This part closes the face of a desk planter, in front of a lit display with a 40.8 × 30.6 mm picture, and hides everything else behind it. It fills an opening in a double-curved shell: 65 mm wide, from 47.3 to 90.4 mm above the table, widest at 68.5, with all edges bowed, the upper one rising toward the front at 24°, and a 1.5 mm wide ledge that lies 1.5 mm under the shell's outer skin; that skin stands 56 mm before the pot's axis at height 41.5, 49 at 68.5 and 31.5 at 93.5. A 2.2 mm light guide comes through level at height 50.4 on the centre line, spilt water runs down the face, a finger may push with 50 N, and 50,000 are needed a year.

The picture has to shine through while boards and edges stay hidden, so the material is smoked polycarbonate, which also takes a finger's push. It is injection-moulded, because both faces follow the shell's double curve.

The thickness is 1.25 mm. With 0.05 mm of adhesive on the ledge, the outer face lies 0.2 mm below the skin. As a flat clamped plate it would see about 3 × 50 / (2π × 1.25²) × 2.4 = 37 MPa under the finger, against some 60 for the material, and the curve lowers that.

The outline is 0.15 mm smaller than the opening all round. The upper edge follows the opening's 24° slope, so the window still goes in level from the front.

The light guide's hole is 2.4 mm, which leaves 0.1 mm all round for glue. A field of 6.5 × 5 mm, 0.15 mm deep, surrounds it.

The part in build123d (millimetres):

```python
"""Window."""

import math
from functools import cache
from build123d import *

SEAM_Z = 41.5
RIM_Z = 93.5
HALF_WIDTH = 50
FRONT = 56
HEAD = (
    (SEAM_Z, HALF_WIDTH, FRONT, 47.5, 3.2, 3.7),  # each row: z, half width, front, back, fullness in front, fullness behind
    (56, 49.7, 55.5, 47.2, 3.2, 3.7),
    (75, 47.5, 48, 47, 3.2, 3.7),
    (88, 43, 40.5, 41, 2.9, 3),
    (RIM_Z, 31.5, 31.5, 31.5, 2, 2),
)
LEAN = 24
WINDOW_W = 65
WINDOW_Z = (47.3, 68.5, 90.4)  # sill, widest line and brow
WINDOW_FULL = (3.7, 3.05)  # under and over the widest line
BROW_Y = -35.3
WINDOW_SUNK = 0.2
WINDOW_T = 1.25
WINDOW_PLAY = 0.15
WINDOW_BACK = -31.5  # the prism that the window is cut from reaches in to here
PATCH = (6.5, 5, 1.6)  # the light sensor's field round its eye: width, height and corners
PATCH_Z = 50.8
PATCH_SUNK = 0.15
EYE_D = 2.2
EYE_Z = 50.4
EYE_PLAY = 0.1  # for the glue
EYE_L = 3.2


def tan(degrees):
    return math.tan(math.radians(degrees))


def on_profile(rows, t):
    """The row at t, from 0 at the seam to 1 at the far end, on the Bezier curve that the rows control."""
    last = len(rows) - 1
    weights = [math.comb(last, k) * (1 - t) ** (last - k) * t**k for k in range(last + 1)]
    return [sum(w * size for w, size in zip(weights, column)) for column in zip(*rows)]


def under_skin(rows, column, t, inset):
    """Height and reach of the point that lies inset under the flank (1), front (2) or back (3) at t."""
    here, ahead = on_profile(rows, t), on_profile(rows, t + 1e-5)
    rise, run = ahead[0] - here[0], ahead[column] - here[column]
    step = inset / math.hypot(rise, run)
    return here[0] + step * run * math.copysign(1, rise), here[column] - step * abs(rise)


def t_at(rows, column, z, inset):
    low, high = -0.2, 1.15
    for _ in range(40):
        t = (low + high) / 2
        short = (under_skin(rows, column, t, inset)[0] - z) * (rows[-1][0] - rows[0][0]) < 0
        low, high = (t, high) if short else (low, t)
    return t


def sizes_at(rows, z, inset=0):
    """Half width, front, back and both fullnesses of the level section at z."""
    ts = [t_at(rows, column, z, inset) for column in (1, 2, 3)]
    reaches = [under_skin(rows, column, t, inset)[1] for column, t in zip((1, 2, 3), ts)]
    return (*reaches, *on_profile(rows, ts[0])[4:])


def squircle(half, front, back, full, full_back=None):
    """A closed curve between an ellipse (fullness 2) and a rectangle."""
    count, points = 48, []
    for k in range(count):
        angle = math.pi / 2 + 2 * math.pi * k / count
        c, s = math.cos(angle), math.sin(angle)
        power = (full_back or full) if s > 0 else full
        reach = (abs(c) ** power + abs(s) ** power) ** (-1 / power)
        points.append(Vector(half * reach * c, (back if s > 0 else front) * reach * s))
    return Face(Wire([Edge.make_spline(points, periodic=True, parameters=list(range(count + 1)))]))


def section(rows, z, inset=0):
    return Pos(0, 0, z) * squircle(*sizes_at(rows, z, inset))


@cache
def skin(rows, start, end, inset=0, count=15):
    """The solid inside the skin, or inset under it, between two heights."""
    first, last = (t_at(rows, 1, z, inset) for z in (start, end))
    levels = [under_skin(rows, 1, first + (last - first) * k / (count - 1), inset)[0] for k in range(count)]
    return Solid.make_loft([section(rows, z, inset).outer_wire() for z in sorted(levels)])


def window_prism(inset, draft=LEAN, front=-FRONT - 4):
    """The window's outline, drawn out of the face; along the brow it rises with the draft."""
    sill, middle, brow = WINDOW_Z
    with BuildPart() as prism:
        outlines = [squircle(WINDOW_W / 2 - inset, middle - sill - inset, brow - middle - inset + (BROW_Y - y) * tan(draft), *WINDOW_FULL) for y in (WINDOW_BACK, front)]
        loft([Plane.XZ.offset(-y) * Pos(0, middle) * outline for y, outline in zip((WINDOW_BACK, front), outlines)], ruled=True)
    return prism.part


def glass(inset):
    return skin(HEAD, SEAM_Z, RIM_Z - 0.5 - inset, inset)


def eye_hole():
    with BuildPart() as hole:
        with BuildSketch(Plane.XZ.offset(FRONT)):
            with Locations((0, EYE_Z)):
                Circle(EYE_D / 2 + EYE_PLAY)
        extrude(amount=-2 * EYE_L)
    return hole.part


@cache
def patch():
    """The shallow field round the light sensor's eye, and the room in front of it."""
    floor = glass(WINDOW_SUNK + PATCH_SUNK)
    with BuildPart() as field:
        with BuildSketch(Plane.XZ.offset(FRONT)):
            with Locations((0, PATCH_Z)):
                RectangleRounded(*PATCH)
        extrude(amount=-2 * EYE_L)
        add(floor, mode=Mode.SUBTRACT)
    return field.part


with BuildPart() as window:
    add(window_prism(WINDOW_PLAY))
    add(glass(WINDOW_SUNK), mode=Mode.INTERSECT)
    add(glass(WINDOW_SUNK + WINDOW_T), mode=Mode.SUBTRACT)
    add(patch(), mode=Mode.SUBTRACT)
    add(eye_hole(), mode=Mode.SUBTRACT)

result = window.part
```
